The whole upper part of a robot arm stands on this disc, which turns on the column's reducer. The datum is the turning axis, x to the rear and y toward the arm's side. Below, the reducer's output is 164 mm across, with twelve M10 threads on a 138 mm circle and an 8 mm dowel at 57 mm radius and 60°; the first thread is at 15°. A cable tube's flange of 78 mm stands in the middle, and an M8 grease plug with a 13 mm head, which is reached through the disc, at (0, -51). Above, a cast foot is held by M10 screws at (±150, -13), (±150, 8) and (±116, 111), with 8 mm dowels at (±122, -13). An end stop with a 64 x 72 mm key, 10 mm high, hangs underneath at 150 mm radius and 292°. It has two M10 threads, 48 mm apart along the key's 72 mm side, and takes 45 kN sideways in a crash, 16.5 mm below the disc. At the axis's zero an 8 mm gauge pin drops through the disc into the column, at 165 mm radius and 224°. An M5 screw holds a cable clip on top at (15, 161). In a crash the upper arm also needs the space beyond 172 mm from the axis at 112°, on a 50 mm radius. The drive gives 1,200 N m at peak. Indoors; 50 a year.

The disc joins a small circle of screws below to a wide foot above, so it needs depth under the screws and little elsewhere. I mill it from 6061 plate, 380 mm across and 38 mm thick, and pocket it 26 mm deep from below. That leaves a 12 mm top, a 12 mm rim and ribs that run to the foot's screws, whose threads are 22 mm deep.

A 2 mm register centres the disc on the 164 mm output. The dowel sits in a radial slot, so it clocks the disc without fighting the register. At peak each of the twelve screws passes 1,200 / (12 × 0.069) = 1,450 N by friction.

The stop has a solid block of its own, 96 mm wide, with a pocket for its key; the crash force goes into the pocket's wall, and two M10 screws from above hold the stop in and keep it from tipping. The force acts 21.5 mm below the middle of that wall, which makes 970 N m; the farther screw, 60 mm from the edge that the key tips on, would hold this alone with 16 kN, under a third of the proof load of class 12.9. A notch of 50 mm radius, 18 mm deep, makes way for the upper arm. The 81 mm bore clears the cable tube's flange.

The model, in build123d:

```python
"""Turntable disc; z counts from the floor, so it lies between 419 and 457."""

from collections import namedtuple
from build123d import *

PITCH = {3: 0.5, 4: 0.7, 5: 0.8, 6: 1, 8: 1.25, 10: 1.5, 12: 1.75}
TAP_DRILL = {3: 2.5, 4: 3.3, 5: 4.2, 6: 5, 8: 6.8, 10: 8.5, 12: 10.2}
CLEARANCE = {3: 3.4, 4: 4.5, 5: 5.5, 6: 6.6, 8: 9, 10: 11}
COUNTERBORE = {3: 6, 4: 8, 5: 10, 6: 11, 8: 15, 10: 18}
LEAD_IN = 0.5
PRESS = 0.02  # off the seats of dowels
DOWEL, DOWEL_LENGTH = MAIN_PIN = 8, 24
Cycloid = namedtuple("Cycloid", "name ratio body flange flange_t pcd m rear height output out_pcd out_m race cranks crank pinion bore grams")
J1_REDUCER = Cycloid("hollow cycloidal reducer, 222 case, 33 to 1, 490 N m", 33, 190, 222, 20, 208, 8, 28, 36, 164, 138, 10, 77, 57, 20, 70, 57, 14600)  # RV-50C class
OUTPUT_SCREWS = 12
GREASE_WAY_R, OUTPUT_PIN_INSET = 51, 12  # the hollow reducer's way for grease; each output's pin hole, inside its circle of screws
Wave = namedtuple("Wave", "name ratio flange flange_t pcd count m sunk rear rear_h body top output height out_pcd out_angles out_m out_t pilot cup shaft shaft_l grams pin_pcd pin_angle")
PEDESTAL_TOP = 386
SEAT_Z = PEDESTAL_TOP - 1
DISC_D, DISC_T, DISC_PILOT, DISC_BORE, DISC_POCKET, DISC_EDGE = 380, 38, 2, 81, 26, 2
DISC_Z = SEAT_Z + J1_REDUCER.height - DISC_PILOT
DISC_TOP = DISC_Z + DISC_T
DISC_SCREW_SUNK, DISC_RIM = 12, 12
NOTCH_AT, NOTCH_R, NOTCH_DEPTH = 112, 50, 18  # in the far rim; the upper arm swings into it while its forward buffer gives
DISC_RIBS, DISC_RIB, J1_ZERO_R = (44, 136, 224), 24, 165  # at the turning axis's zero an 8 mm gauge pin drops through the last rib into the column
Stop = namedtuple("Stop", "length width bevel height key sunk holes")
STOP_TOOTH = Stop(64, 13, 4.5, 31, (64, 72, 12), 10, 48)  # one stands on the column, one hangs under this disc
STOP_M = 10
DOG_SCREW_SUNK = 13
KEY_PLAY = 0.1
KEY_GAP = 0.5
J1_STOP_R = 150
J1_STOP_AT = 112
DISC_CLIP_AT, DISC_CLIP_TURN = (15, 161), 150
FOOT_BOLTS = ((150, -13), (150, 8), (116, 111))  # and their mirror images
FOOT_DOWEL = (122, -13)
POCKET_R = 9.5
UP = (0, 0, 1)
DOWN = (0, 0, -1)
NEAR = (0, -1, 0)
BEHIND = (1, 0, 0)
STANDING, HANGING = (Align.CENTER, Align.CENTER, Align.MIN), (Align.CENTER, Align.CENTER, Align.MAX)


def face(way, x=0, y=0, z=0):
    """A frame at x, y, z whose own z looks the given way."""
    return Location(Plane(origin=(x, y, z), x_dir=NEAR if way[0] else BEHIND, z_dir=way))


def turned(angle):
    return Rot(0, 0, angle)


def raised(height):
    return Pos(0, 0, height)


def polar(frame, pcd, angles):
    return [frame * turned(angle) * Pos(pcd / 2, 0, 0) for angle in angles]


def circle(frame, pcd, count, start=0):
    return polar(frame, pcd, [start + 360 * k / count for k in range(count)])


def grid(frame, width, height):
    """Four corners of a rectangle, or the two ends of a line."""
    return [frame * Pos(x, y, 0) for x in sorted({-width / 2, width / 2}) for y in sorted({-height / 2, height / 2})]


J1_DOG = turned(J1_STOP_AT + 180) * face(DOWN, J1_STOP_R, 0, DISC_Z)
J1_ZERO = turned(DISC_RIBS[-1]) * Pos(J1_ZERO_R, 0)
J1_OUTLET = face(UP, 0, -GREASE_WAY_R, SEAT_Z + J1_REDUCER.height)
FOOT_HOLES = [face(UP, side * x, y, DISC_TOP) for x, y in FOOT_BOLTS for side in (-1, 1)]
FOOT_DOWELS = grid(face(UP, 0, FOOT_DOWEL[1], DISC_TOP), 2 * FOOT_DOWEL[0], 0)
DISC_CLIP = face(UP, *DISC_CLIP_AT, DISC_TOP) * turned(DISC_CLIP_TURN)


def output_holes(frame, unit):
    return polar(frame, unit.out_pcd, unit.out_angles) if isinstance(unit, Wave) else circle(frame, unit.out_pcd, OUTPUT_SCREWS, 15)


def output_pin(frame, unit):
    pcd, angle = (unit.pin_pcd, unit.pin_angle) if isinstance(unit, Wave) else (unit.out_pcd - 2 * OUTPUT_PIN_INSET, 60)
    return polar(frame, pcd, [angle])[0]


def stop_holes(stop, *places):
    return [hole for place in places for hole in grid(place, 0, stop.holes)]


def bore(places, d, depth):
    with Locations(places):
        Cylinder(d / 2, depth, align=HANGING, mode=Mode.SUBTRACT)


def boss(places, d, height):
    with Locations(places):
        Cylinder(d / 2, height, align=STANDING)


def seat(places, d, depth):
    """A bore that locates something, with its lead-in."""
    bore(places, d, depth)
    with Locations(places):
        Cone(d / 2, d / 2 + LEAD_IN, LEAD_IN, align=HANGING, mode=Mode.SUBTRACT)


def tapped(places, m, depth):
    """A blind thread; the drill goes three pitches further."""
    bore(places, m, depth)
    bore(places, TAP_DRILL[m], depth + 3 * PITCH[m])


def screw_holes(places, m, depth, sunk=0):
    bore(places, CLEARANCE[m], depth)
    if sunk:
        bore(places, COUNTERBORE[m], sunk)


def pin_slot(place, pin):
    """A slot along a place's x for half of a dowel, which so clocks the link and leaves the centring to its register."""
    with BuildSketch() as slot:
        SlotCenterToCenter(1, pin[0] + PRESS)
    extrude(place * slot.sketch, -pin[1] / 2 - KEY_GAP, mode=Mode.SUBTRACT)


def recess(place, width, height, radius, depth):
    with BuildSketch() as outline:
        RectangleRounded(width, height, radius)
    extrude(place * outline.sketch, -depth, mode=Mode.SUBTRACT)


def key_pocket(place, stop, gap=0):
    length, width, radius = stop.key
    recess(place, length + KEY_PLAY, width + KEY_PLAY, radius + KEY_PLAY / 2, stop.sunk + gap)


DISC_SLOT = output_pin(raised(DISC_Z + DISC_PILOT), J1_REDUCER) * face(DOWN)
DISC_NOTCH = turned(NOTCH_AT) * Pos(DISC_D / 2 - NOTCH_DEPTH + NOTCH_R, 0)

with BuildPart() as disc:
    boss(raised(DISC_Z), DISC_D, DISC_T)
    bore(DISC_NOTCH * raised(DISC_TOP), 2 * NOTCH_R, DISC_T)
    chamfer(disc.edges().filter_by(GeomType.CIRCLE), DISC_EDGE)
    with BuildSketch(Plane.XY.offset(DISC_Z)) as pockets:
        Circle(DISC_D / 2 - DISC_RIM)
        with Locations(DISC_NOTCH):
            Circle(NOTCH_R + DISC_RIM, mode=Mode.SUBTRACT)
        Circle(J1_REDUCER.output / 2 + 14, mode=Mode.SUBTRACT)
        with Locations((0, -2)):
            Rectangle(DISC_D, 46, mode=Mode.SUBTRACT)
        for angle, width in (*[(angle, DISC_RIB) for angle in DISC_RIBS], (J1_STOP_AT + 180, STOP_TOOTH.key[1] + DISC_RIB)):
            with Locations(turned(angle)):
                Rectangle(DISC_D, width, align=(Align.MIN, Align.CENTER), mode=Mode.SUBTRACT)
        fillet(pockets.vertices(), POCKET_R)
    extrude(amount=DISC_POCKET, mode=Mode.SUBTRACT)
    seat(face(DOWN, z=DISC_Z), J1_REDUCER.output, DISC_PILOT)
    bore(raised(DISC_TOP), DISC_BORE, DISC_T)
    screw_holes(output_holes(raised(DISC_TOP), J1_REDUCER), J1_REDUCER.out_m, DISC_T, DISC_SCREW_SUNK)
    tapped(FOOT_HOLES, 10, 22)
    bore(DISC_CLIP, 5, DISC_T - DISC_POCKET)
    seat(FOOT_DOWELS, DOWEL - PRESS, DOWEL_LENGTH / 2 + 3)
    pin_slot(DISC_SLOT, MAIN_PIN)
    bore(J1_OUTLET * face(DOWN), COUNTERBORE[8], DISC_T)
    seat(J1_ZERO * raised(DISC_TOP), DOWEL, DISC_T)
    bore(J1_ZERO * face(DOWN, z=DISC_Z), COUNTERBORE[5], 5)
    key_pocket(J1_DOG, STOP_TOOTH)
    screw_holes(stop_holes(STOP_TOOTH, J1_DOG * face(DOWN, z=-DISC_T)), STOP_M, DISC_T, DOG_SCREW_SUNK)

result = disc.part
```
